The folding foot of a small webcam lies against the camera's back leaf when not in use, and opens forward by 90° to sit on a photo tripod with a 1/4-20 screw, carrying about 75 g. From its hinge axis, the leaf's face is 3.5 mm behind, a ledge 3.2 mm below, 1.6 mm thick, runs 3.2 mm forward and must stop the foot at 90°, and a lip closes the space 41.2 mm above; the leaf is 45 mm wide, with two lugs at its ends that leave 33 mm between them and reach 3.2 mm above the axis. Steel pins of 2.5 mm come in through the lugs to 12.5 mm from the middle, and friction on them must keep the foot folded when the camera nods; we make one a year.

The foot is a plate with a hinge barrel at one end, printed flat in PA12 powder.

It is 6.4 mm thick at the hinge and 8.4 mm from 6.5 mm off the hinge axis to the tip, which takes the full length of a 1/4-20 heat-set insert, and reaches 40.9 mm from the axis, which leaves 0.3 mm under the lip. The insert's 8 mm hole goes right through, so when the foot is open a tripod screw enters from below. The extra 2 mm raises the front face, because the ledge hangs 1.6 mm below the face of a plain 6.4 mm plate and ends 17.2 mm from the screw's axis, so a tripod plate over 34 mm across would meet the ledge first. The raised face holds such a plate 0.4 mm clear of the ledge, and the insert sits flush in it. It starts beyond the ledge's lower corner, which is 5.8 mm from the axis, so it swings past; folded, it stands 2 mm proud of the ledge.

The barrel is 32.6 mm wide, 0.2 mm clear of each lug. Its radius is 2.9 mm, so it turns 0.3 mm above the ledge, while the foot's front face here lies 3.2 mm from the axis and lands on the ledge at exactly 90°. The full 45 mm width starts only 4.8 mm from the axis, to swing past the lugs.

The pin holes are drilled to 2.4 mm after printing, 0.1 mm under the pins, for friction. Nylon relaxes, so how long the grip lasts is to be tested. Two pockets leave a 2 mm skin and save weight.

CAD program (build123d, mm):

```python
"""Clip flap. The folded second leaf; origin on its hinge. Its tripod thread is 1/4-20."""

from build123d import *

UP = (Align.CENTER, Align.CENTER, Align.MIN)
CUT = Mode.SUBTRACT
insert_d = 8
mouth = 0.3
leaf_w = 45
leaf_low = -9
leaf_top = 39.4
leaf_lip = 2.4
flap_t = 6.4
sole_t = 2  # raises the front face, so that a wide tripod plate clears the leaf's ledge
sole_from = 6.5  # the ledge's lower corner is 5.8 from the hinge
flap_gap = 0.3
lug_w = 6
ledge_t = 1.6
flap_z = leaf_low + ledge_t + flap_t / 2
flap_len = leaf_top - leaf_lip - flap_gap - flap_z
clip_hole = 2.4
clip_hole_depth = 5
flap_end = 0.2


def rounded(plane, w, h, r, *centres):
    """Rounded rectangles on a plane."""
    with BuildSketch(plane) as sketch:
        with Locations(*centres or [(0, 0)]):
            RectangleRounded(w, h, r)
    return sketch.sketch


def discs(plane, d, *centres):
    """Circles on a plane."""
    with BuildSketch(plane) as sketch:
        with Locations(*centres or [(0, 0)]):
            Circle(d / 2)
    return sketch.sketch


def lead_in(plane, d, *centres, into=1):
    """The cone that breaks the mouth of a bore; into is the way that the bore runs along the plane's normal."""
    with BuildPart() as cones:
        for centre in centres or [(0, 0)]:
            loft([discs(plane, d + 2 * mouth, centre), discs(plane.offset(into * (mouth + 0.1)), d - 0.2, centre)])
    return cones.part


def across(y):
    """The plane at y, drawn in x and z; it extrudes toward -y."""
    return Plane.XZ.offset(-y)


def beside(x):
    """The plane at x, drawn in y and z; it extrudes toward +x."""
    return Plane.YZ.offset(x)


barrel, barrel_r, face = leaf_w / 2 - lug_w - flap_end, flap_t / 2 - flap_gap, flap_t / 2
with BuildPart() as flap:
    with Locations((0, 0, flap_t * 0.75)):
        Box(leaf_w, flap_t, flap_len - flap_t * 0.75, align=UP)
    with Locations((0, sole_t / 2, sole_from)):
        Box(leaf_w, flap_t + sole_t, flap_len - sole_from, align=UP)
    fillet(flap.faces().sort_by(Axis.Y)[-1].edges(), 1)
    with BuildSketch(Plane.YZ):
        Circle(barrel_r)  # runs clear of the leaf's ledge, which stops the flap's face
        Polygon((barrel_r, 0), (face, face / 2), (face, flap_t), (-face, flap_t), (-face, face / 2), (-barrel_r, 0), align=None)
    extrude(amount=barrel, both=True)
    for side in (-1, 1):
        extrude(discs(beside(side * barrel), clip_hole), -side * clip_hole_depth, mode=CUT)
        add(lead_in(beside(side * barrel), clip_hole, into=-side), mode=CUT)
    extrude(discs(across(face + sole_t), insert_d, (0, flap_len / 2)), flap_t + sole_t, mode=CUT)  # the insert sits flush in the raised face
    add(lead_in(across(face + sole_t), insert_d, (0, flap_len / 2)), mode=CUT)
    extrude(rounded(across(-flap_t / 2), 12, flap_len - 11, 2, *[(side * 0.3 * leaf_w, flap_len / 2 + 2.5) for side in (-1, 1)]), 2 - flap_t - sole_t, mode=CUT)

result = flap.part
```
